We need a seal for the lid over a drone's power bay. The bay holds a 44 V board, and the aircraft is drenched in crop chemicals and hosed down daily.

Take the centre of the opening as datum. The opening in the flat deck is 150 mm (x) by 156 mm (y) with 15 mm corners. The lid is 1.5 mm aluminium sheet, 178 by 184 mm, with 15 mm corners. Ten M3 screws pull it down, at x = ±82 with y = -60, 0 and 60, and at x = ±35 with y = ±85. They run into clinch nuts under the deck, which are open at the bottom, into the bay.

Height is tight. A tank stands 6 mm above the deck, and the lid carries 3 mm pads under it, so no more than 1.5 mm is left between deck and lid once the screws are tight. The lid comes off for service. 200 a year.

A thin lid on ten small screws can't press a hard seal evenly, so I choose closed-cell EPDM sponge. It is soft, and its cells don't soak up spray.

The sheet is 2 mm thick and is squeezed to 1.4 mm. That is 30%, and it stays inside the 1.5 mm allowed. With nothing to stop the lid there, tight screws would crush the sponge much further, and it wouldn't spring back fully. So each screw goes through an aluminium spacer ring, 1.4 mm high, 6 mm outside and 3.2 mm inside. The rings are pressed into 5.5 mm holes in the sponge, which grips them: a loose one could drop on the 44 V board when the lid is off.

The ring covers the whole rim of the lid: 178 by 184 mm outside, 150 by 156 mm inside, so 14 mm wide along the sides. The screws run down the middle of it. Their 6 mm rings leave 4 mm of sponge on each side, so water that gets under the lid at a screw still meets a sealed band before the opening.

The band doesn't stop water that runs down a screw's thread. With nuts that are open to the bay, all ten screws are possible leaks into a bay with 44 V in it. So I ask the deck's designer for ten closed-end M3 clinch nuts, deep enough for the 8 mm screws, which end 3.1 mm under the deck's 2 mm sheet. Until those nuts are in, this seal can't be relied on.

It is laser-cut in one piece. There are no joints at the corners to leak, and no cutting die to pay for at 200 a year.

CAD program (CadQuery, mm):

```python
"""Hatch gasket."""

import cadquery as cq

HATCH = (150, 156)
HATCH_RIM = 14
SPONGE_T = 2
SPONGE_HOLE = 5.5  # grips the 6 mm spacer ring round each screw, which stops the lid at 1.4 mm
HATCH_SCREWS = [(x, y) for x in (-82, 82) for y in (-60, 0, 60)] + [(x, y) for x in (-35, 35) for y in (-85, 85)]


def oblong(width, height, radius, thickness):
    """A plate with rounded corners, standing on the XY plane."""
    return cq.Workplane("XY").rect(width, height).extrude(thickness).edges("|Z").fillet(radius)


# closed-cell EPDM sponge
gasket = (
    oblong(HATCH[0] + 2 * HATCH_RIM, HATCH[1] + 2 * HATCH_RIM, 15, SPONGE_T)
    .faces(">Z")
    .workplane(origin=(0, 0, SPONGE_T))
    .pushPoints(HATCH_SCREWS)
    .hole(SPONGE_HOLE)
    .cut(oblong(*HATCH, 15, SPONGE_T))
)

result = gasket
```
